Two road wheels on each side of a tracked robot hang on a rocking plate. This part joins the plate to its fixed pivot axle and lets it rock ±4°.

All distances run outward from the face of the axle's foot:
- The axle is 15 mm in diameter. A bolt's flange closes it at 68.1 mm.
- The rocking plate is 8 mm mild steel, from −1 to 7 mm, with a 26.2 mm hole.
- A flanged bush goes in each end: 15 × 17 × 12 mm overall, with a flange 23 mm across and 1 mm thick.
- Leave 0.4 mm of end play in all.
- The tyres pass 20.5 mm from the pivot's axis.
- At worst the loaded robot's whole 785 N rests on one plate, acting at 44 mm.

It works in mud and water. We build 60 a year.

The plate is mild steel, so a hub of S235 can be welded to it. It is turned from bar.

The length follows from the axle: 68.1 mm less two 1 mm flanges and 0.4 mm of play leaves 65.7 mm. A 26 mm spigot, 6 mm long, centres the hub in the plate. A 29 mm shoulder rests on the plate's outer face and sets its depth before welding.

A 17 mm bore runs right through and takes a bush at each end. Welding draws it in near the plate, so it is turned to 16.7 mm and reamed to 17 H7 after welding, before the bushes go in. Their middles are 54.7 mm apart, at 6.5 and 61.2 mm, so the load at 44 mm falls between them. The outer bush carries 785 × 37.5 / 54.7 = 538 N.

Between the ends the hub is turned down to 23 mm to save weight. Where this waist begins, bending is 538 N × 46 mm = 25 N m. On a 23/17 mm tube that gives 30 MPa, far below the steel's 235 MPa. At 14.5 mm radius the hub clears the tyres by 6 mm.

CAD program (build123d, mm):

```python
"""Bogie hub, its bore drawn as reamed after welding. z runs outward from its inner end, which lies 1 mm outside the face of the axle's foot."""

from build123d import *

LEAD_IN = 0.5
END_PLAY = 0.1
WHEEL_W = 68
ARM_T, AXLE_FOOT = 10, 3
AXLE_L = AXLE_FOOT + WHEEL_W + END_PLAY
BOGIE_HUB = 26
BOGIE_WAIST = (23, 14, 58)  # diameter, from, to
BOGIE_PLAY, BUSH_FLANGE_T = 0.4, 1  # end play between the axle's foot and the bolt's flange
BOGIE_HUB_Z = AXLE_FOOT + BUSH_FLANGE_T
BOGIE_HUB_L = AXLE_L - BOGIE_PLAY - BUSH_FLANGE_T - BOGIE_HUB_Z


def closed(arcs):
    """The face inside arcs (three points) and corners (one point), joined by straight lines."""
    edges = []
    for arc, following in zip(arcs, arcs[1:] + arcs[:1]):
        if len(arc) == 3:
            edges.append(Edge.make_three_point_arc(*arc))
        if (following[0] - arc[-1]).length > 1e-6:
            edges.append(Edge.make_line(arc[-1], following[0]))
    return Face(Wire(edges))


def stepped(outside, inside=(), lead_in=LEAD_IN):
    """Half section of a turned piece from runs (diameter, from, to), low to high; outside corners get a lead-in chamfer."""
    points = [(d / 2, z) for d, *ends in outside for z in ends]
    points += [(d / 2, z) for d, *ends in inside or [(0, outside[0][1], outside[-1][2])] for z in ends][::-1]
    p, corners = [Vector(*q) for k, q in enumerate(points) if q != points[k - 1]], []
    for k, point in enumerate(p):
        a, b = p[k - 1] - point, p[(k + 1) % len(p)] - point
        if lead_in and point.X and b.cross(a).Z > 0 and abs(a.dot(b)) < 1e-6 and min(a.length, b.length) > 2.4 * lead_in:
            corners += [point + a.normalized() * lead_in, point + b.normalized() * lead_in]
        else:
            corners.append(point)
    return Plane.XZ * closed([(c,) for c in corners])


def turn(outside, inside=(), lead_in=LEAD_IN):
    revolve(stepped(outside, inside, lead_in), Axis.Z)


step, length = ARM_T - BOGIE_HUB_Z, BOGIE_HUB_L
with BuildPart() as hub:
    turn([(BOGIE_HUB, 0, step), (BOGIE_HUB + 3, step, BOGIE_WAIST[1]), BOGIE_WAIST, (BOGIE_HUB + 3, BOGIE_WAIST[2], length)], [(17, 0, length)])

result = hub.part
```
